A pallet-wrapping robot steers with a pair of front wheels under a bracket that turns on a kingpin. The bracket's top and left side are one folded piece; this part is its right side. Measured from the floor under the kingpin, it meets the underside of the top at 199 mm and carries a 20 mm wheel axle (25 mm behind, 100 up), a 12 mm tiller pin (205 ahead, 116 up) and a 12 mm spring pin (10 ahead, 158 up). A cross tab joins its inner face, with its front 170 mm ahead. The wheel's shim runs against its outer face, 62 mm from the middle, and the tiller's hinge needs 113 mm between the two sides. Worst loads are 2,500 N upward at the axle, 1,350 N at the tiller pin and 420 N from the spring. Yearly need: 500.

The outer face is fixed and the hinge needs 113 of the 124 mm across, which leaves 5.5 mm a side. I take 5 mm S235, laser-cut flat, with its three holes cut in the same setting so that axle and pins stay in line.

Bearing pressure is low: 2,500 / (20 x 5) = 25 MPa at the axle and 1,350 / (12 x 5) = 23 MPa at the tiller pin. The holes are 0.2 to 0.4 mm over their pins, so these slide in before welding or assembly.

The outline follows the loads. It is deep under the top and reaches down to 70 mm, 30 mm below the axle's centre. Forward it narrows to a nose round the tiller pin, with about 13 mm of metal beside the hole. Above the nose the front edge stands at 170 mm, flush with the cross tab. The inner corners are rounded 20 mm, and the top edge is straight for its weld.

CAD program (CadQuery, mm):

```python
"""Steering cheek."""

import cadquery as cq

FRONT_WHEEL_D = 200
HINGE_HALF = 62
HINGE_SHEET = 5
TILLER_PIN = 12
BRACKET_HALF, BRACKET_SHEET, BRACKET_TOP, BRACKET_FRONT = HINGE_HALF, HINGE_SHEET, 204, -170
TRAIL = 25
FRONT_AXLE = 20
TILLER_PIVOT = (-205, 116)
SPRING_PIN = 12
TILLER_ANCHOR = (-10, 158)

x, z = TILLER_PIVOT
top = BRACKET_TOP - BRACKET_SHEET
flank = cq.Workplane("XZ", origin=(0, BRACKET_HALF, 0))

cheek = (
    flank
    .polyline([(BRACKET_FRONT, top), (BRACKET_FRONT, 154), (x - 19, z + 13), (x - 19, z - 19), (-60, z - 19), (-10, 70), (60, 70), (60, top)])
    .close()
    .extrude(BRACKET_SHEET)
    .edges("|Y").edges("not (<X or >Z)").fillet(20)
    .edges("|Y").edges("<X").fillet(18)
)

holes = (
    flank
    .moveTo(*TILLER_PIVOT).circle((TILLER_PIN + 0.3) / 2)
    .moveTo(TRAIL, FRONT_WHEEL_D / 2).circle((FRONT_AXLE + 0.2) / 2)
    .moveTo(*TILLER_ANCHOR).circle((SPRING_PIN + 0.2) / 2)
    .extrude(BRACKET_SHEET)
)

result = cheek.cut(holes)
```
